We need 50,000 a year of a small tension piece for an oil filter wrench. It joins the tightening lever to the free end of the band.

It turns on two parallel 5.8 mm pins, 37.5 mm apart between axes, with 0.2 mm of play on each. Take the lever's pin as datum. There, spacers leave 2.8 mm along the pin. At the band's pin it works in a slot 3 mm wide. Its ends may reach 8 mm past either pin's axis.

The worst pull is 2.7 kN, on the smallest can. On mid-sized cans, one edge can also slide over the rounded tip of a steel shoe. Expect oil, grit and damp.

A flat bar carries the pull, so this is a 2.5 mm C45 blank, pierced and cut in one stroke of a compound die. That thickness leaves 0.3 mm of side room at the lever and 0.5 mm in the band's slot.

The bar is 11.5 mm wide with 6 mm holes. At a hole the pull makes 2,700 / (5.5 × 2.5) = 196 MPa. Each end reaches 7 mm past the pin's axis, which leaves 4 mm of steel behind the hole and stays inside the 8 mm allowed. The ends are fully round, so no corner catches as the link turns.

The stress alone would allow soft steel. The sliding edge and the bores wear, so the link is hardened and tempered, then tumbled and blackened.

The part in CadQuery (millimetres):

```python
"""Link. The origin lies midway between the holes, at half thickness; the lever's pin, the brief's datum, is at x = -18.75."""

import cadquery as cq

pivot_hole = 6
bc, link_w, link_t, link_end = 37.5, 11.5, 2.5, 7

result = (
    cq.Workplane("XY")
    .slot2D(bc + 2 * link_end, link_w)
    .pushPoints([(-bc / 2, 0), (bc / 2, 0)])
    .circle(pivot_hole / 2)
    .extrude(link_t / 2, both=True)
)
```
